- Moving half of a hinge at the root of a satellite's solar wing. It ends one tube of the boom, swings 90° once, and latches.
- Datum: hinge axis, and the fitting's outer side; x runs inward along the axis, z away from the tube.
- Tube: 64.2 × 19.2 mm inside. Its mouth is at z = −30, its middle at x = 32 and 22 mm to one side of the axis (y = −22).
- Spherical bearing GE8: outer ring 16 × 5 mm, centred at x = 13; ball 8 mm wide, with a shim and a spacer against its ends.
- Latch: a sprung 3 mm pin at x = 13 rides 12 mm from the axis, and must drop in on the −y side at z = 0.
- Stop: the fixed half meets this one on a face at z = −8, beside the axis on the tube's side.
- About 150 N at launch; 10 N m at the stop.
- Dry vacuum. Four a year.

Bearing seat, stop and latch notch must keep their places to one another, so one block of 7075-T6 holds all three. It is milled in three set-ups.

The leaf is 64 × 19 mm, which leaves 0.1 mm of glue on each side in the tube. It runs from z = −8 to −70, so 40 mm is bonded. Its end at z = −8 is the stop: 10 N m at 22 mm is 455 N, spread over nearly the full leaf.

The ear is only 7 mm thick, centred at x = 13. It is narrower than the 8 mm ball, so shim and spacer bear on the ball and the ear swings free. Its bore is reamed to 15.97 mm for a press fit.

The ear's rim is a 12 mm radius, on which the latch pin rides. A notch 3.1 mm wide and 2 mm deep catches the pin after 90°. A 12 mm gusset radius carries the ear into the leaf.

CAD program (OpenSCAD, mm):

```openscad
// Left tongue.

$fn = 96;

eps = 0.01;

CORE = 19;
PITCH = 44;
HINGE_W = 64;
LEAF_L = 70;
STOP = 8;
EAR_R = 12;
EAR_T = 7;
LEAF_NEAR = (PITCH - CORE) / 2;
LEAF_FAR = (PITCH + CORE) / 2;
GUSSET = 12;
BALL_W = 8;
RACE_D = 16;
HINGE_SHIM = 2;  // between the fixed half and the ball; the shim is peeled, and the spacer at the ball's other end faced, to suit each hinge
TONGUE_X = EAR_T + HINGE_SHIM + BALL_W / 2;
LATCH_PIN = 3;
LATCH_NOTCH = 2;
GUSSET_Y = GUSSET - LEAF_NEAR;
GUSSET_Z = -sqrt(pow(EAR_R + GUSSET, 2) - pow(GUSSET_Y, 2));

// Points of an arc from angle a0 up to, but without, its end at a1.
function arc(centre, r, a0, a1) =
    let (n = ceil(abs(a1 - a0) / 360 * $fn))
    [for (i = [0 : n - 1])
        let (a = a0 + (a1 - a0) * i / n)
        centre + r * [cos(a), sin(a)]];

TONGUE_EAR = concat(
    arc([GUSSET_Y, GUSSET_Z], GUSSET, 180, atan2(-GUSSET_Z, -GUSSET_Y)),
    arc([0, 0], EAR_R, atan2(GUSSET_Z, GUSSET_Y), 180),
    [[-EAR_R, 0], [-EAR_R, -STOP], [-LEAF_FAR, -STOP], [-LEAF_FAR, GUSSET_Z]]
);

module leaf() {
    translate([0, -LEAF_FAR, -LEAF_L])
        cube([HINGE_W, LEAF_FAR - LEAF_NEAR, LEAF_L - STOP]);
}

module ear() {
    translate([TONGUE_X, 0, 0])
        rotate([90, 0, 90])
            linear_extrude(EAR_T, center = true)
                polygon(TONGUE_EAR);
}

module hinge_tongue() {
    difference() {
        union() {
            leaf();
            ear();
        }
        // latch notch
        translate([TONGUE_X, -EAR_R, 0])
            cube([EAR_T + 2 * eps, 2 * LATCH_NOTCH, LATCH_PIN + 0.1], center = true);
        // reamed seat of the race
        translate([TONGUE_X, 0, 0])
            rotate([0, 90, 0])
                cylinder(d = RACE_D - 0.03, h = EAR_T + 2, center = true);
    }
}

hinge_tongue();
```
